The pan closes the underside of a robot's head round its column; heights count from the pan's underside, positions from the column's axis with x forward. It surrounds a flange of 300 mm diameter and hangs from a plate 7 mm up with M4 threads at (±178, ±70); at the sides it fits between shell walls that bow out to 215 mm from the middle on a radius of 697 mm, while at the front and rear ends it is itself the outer wall, between shell edges that lean 3° toward the x axis and stand 58.2° from it at a height of 39 mm, 241 mm in radius and leaning in 1.5°, up to a light band at 20.5 mm. The band is fixed by 3.5 mm thread-forming screws from above at radius 229, at 0° and ±45° at each end, a 16 mm push button sits at (-110, -128), and the front fascia's screws, with heads 6.6 mm across, and their screwdriver must pass upward at radius 216, at ±15° and ±36° in front. It carries only itself and a thumb's push, near live parts, and 1,000 are needed a year.

A wide, lightly loaded cover with bosses and a visible rim suits injection moulding. PC-ABS V0 is chosen because it lies close to live parts.

The floor is 3 mm thick with a 301 mm opening, so 0.5 mm stays free round the flange. At both ends a rim rises to 20.5 mm, 2.5 mm thick at the top and thicker at its drafted root.

Four short pillars bridge the 4 mm from the floor to the plate, so the screws pull on solid material and don't bow the pan. Their holes are 5 mm for M4. They lie 356 mm apart lengthwise, and the play takes up the scatter in shrinkage.

Six drafted bosses, 7.4 mm across at the top, carry the light bands. Their pilots taper from 2.9 to 2.6 mm, for the 3.5 mm screws and for the mould's pins. Small radii at the roots spare the bosses a sharp corner without adding a thick spot.

Four 9 mm holes in front let the screws and the screwdriver through. The button has a 16.25 mm hole.

CAD program (build123d, mm):

```python
"""Head pan."""

import math
from functools import cache
from build123d import *

SIDES = (1, -1)
WALL, DRAFT, SEAM = 3, 1, 0.3  # moulded wall, least draft, gap between mouldings
COVE, ROOT_R = WALL / 2, WALL / 4  # the radius in a moulding's inside corners, and at the root of its bosses
SHUT_OFF = 3  # the upright seams of the covers lean by this, for there the halves of their moulds shut on each other
FLOAT_CLEAR = 5  # for the M4 screws, which lie far apart: room for the scatter of the pan's shrinkage
BOSS_D = 7.4
PILOT_D = 2.8
PANEL_HOLE = 16.25
FLANGE_D = 300
PLATE_T = 10
FLANGE_PROUD = 3
HEAD_PLAN = (241, 218, 700)
HEAD_DRAFT = 1.5  # the upright walls lean for their moulds
HEAD_R = HEAD_PLAN[0]
BAND_Z = 20.5
VISOR_TOP = 105.5
VISOR_ANGLE = 58.2
VISOR_CORNER = 27
LIP_T = 2.5
VISOR_BOSS_R = 216
VISOR_BOSSES = (-36, -15, 15, 36)
ACCESS_D = 9  # in the pan, for the front fascia's screws and their driver
BAND_BOSS_R = 229
BAND_BOSSES = (-45, 0, 45)
FRAME_Z = PLATE_T - FLANGE_PROUD
PAN_SCREWS = [(x, y) for x in (-178, 178) for y in (-70, 70)]
RELEASE_AT = (-110, -128)  # the brake release, under the head where the hand lies that pushes the robot


def tan(degrees):
    return math.tan(math.radians(degrees))


def polar(radius, degrees, z=0.0):
    return Vector(radius * math.cos(math.radians(degrees)), radius * math.sin(math.radians(degrees)), z)


def raised(points, z):
    return [(x, y, z) for x, y in points]


def turned(profile):
    """The body of revolution of (radius, z) corners."""
    with BuildPart() as part:
        with BuildSketch(Plane.XZ):
            with BuildLine():
                Polyline(*profile, close=True)
            make_face()
        revolve(axis=Axis.Z)
    return part.part


def cone(radius, z0, z1, lean):
    """A solid of that radius at z0 whose side leans in by that angle."""
    return turned([(0, z0), (radius, z0), (radius - (z1 - z0) * tan(lean), z1), (0, z1)])


def round_corners(sketch, points, radius):
    fillet([sketch.vertices().sort_by_distance(Vector(p))[0] for p in points], radius)


def level_edges(shape, z):
    """The edges that lie at that height."""
    return shape.edges().filter_by(lambda e: all(abs((e @ u).Z - z) < 1e-4 for u in (0, 0.5, 1)))


def plan_outline(plan, inset=0.0):
    """A circle with two bowed sides."""
    radius, half, bow = plan
    with BuildSketch() as outline:
        Circle(radius - inset)
        for side in SIDES:
            with Locations((0, side * (half - bow))):
                Circle(bow - inset, mode=Mode.INTERSECT)
    return outline.sketch


def head_radius(z):
    return HEAD_R - z * tan(HEAD_DRAFT)


def end_opening(x, foot, top, corner, fall, gap):
    """All beyond a leaning edge through x and under top, with a round corner, less a gap."""
    middle, x, top, low, far = (foot + top - corner) / 2, x + gap, top - gap, foot - 80, x + 260
    knee = (x + (top - middle) * tan(SHUT_OFF), top)
    with BuildPart() as part:
        with BuildSketch(Plane.XZ) as side_view:
            Polygon((x + (low - middle) * tan(SHUT_OFF), low), (far, low), (far, top - (far - knee[0]) * tan(fall)), knee, align=None)
            round_corners(side_view, [knee], corner - gap)
        extrude(amount=360, both=True)
    return part.part


@cache
def head_opening(gap=0.0):
    """A sector, so that its edges stand square to the wall."""
    left, right = (end_opening(0, 0, VISOR_TOP, VISOR_CORNER, 0, gap).rotate(Axis.Z, s * (VISOR_ANGLE - 90)) for s in SIDES)
    return left & right


VISOR_HOLES = [tuple(polar(VISOR_BOSS_R, a))[:2] for a in VISOR_BOSSES]
BAND_HOLES = [tuple(polar(BAND_BOSS_R, a))[:2] for a in BAND_BOSSES]


def both_ends(points):
    return [(i * x, i * y) for i in SIDES for x, y in points]


def bosses(places, z0, z1):
    """Drafted screw bosses from their roots at z0 to their ends at z1."""
    with BuildPart() as part:
        with BuildSketch(Plane.XY.offset(z1)):
            with Locations(*places):
                Circle(BOSS_D / 2)
        extrude(amount=z0 - z1, taper=-DRAFT)
    return part.part


inner = head_radius(BAND_Z) - LIP_T
with BuildPart() as rim:
    add(turned([(0, 0), (HEAD_R, 0), (head_radius(BAND_Z), BAND_Z), (inner, BAND_Z), (inner - (BAND_Z - WALL) * tan(DRAFT), WALL), (0, WALL)]))
    fillet(level_edges(rim, WALL), COVE)
    add(head_opening(SEAM), mode=Mode.INTERSECT)
with BuildPart() as pan:
    with BuildSketch():
        add(plan_outline(HEAD_PLAN, WALL + SEAM + 0.2))
    extrude(amount=WALL)
    add([rim.part, rim.part.mirror(Plane.YZ)])
    add(bosses(both_ends(BAND_HOLES), WALL, BAND_Z))
    with Locations(*PAN_SCREWS):
        add(cone(5, WALL, FRAME_Z, 2 * DRAFT))
    fillet([edge for edge in level_edges(pan, WALL) if edge.is_closed], ROOT_R)
    with Locations(*raised(both_ends(BAND_HOLES), BAND_Z)):
        add(cone(PILOT_D / 2 - 0.1, 0.7 * WALL - BAND_Z, 0, -DRAFT / 2), mode=Mode.SUBTRACT)
    with Locations(*PAN_SCREWS):
        Hole(FLOAT_CLEAR / 2)
    with Locations(*raised(VISOR_HOLES, WALL)):
        Hole(ACCESS_D / 2, WALL)
    with Locations((*RELEASE_AT, WALL)):
        Hole(PANEL_HOLE / 2, WALL)
    Hole(FLANGE_D / 2 + 0.5)

result = pan.part
```
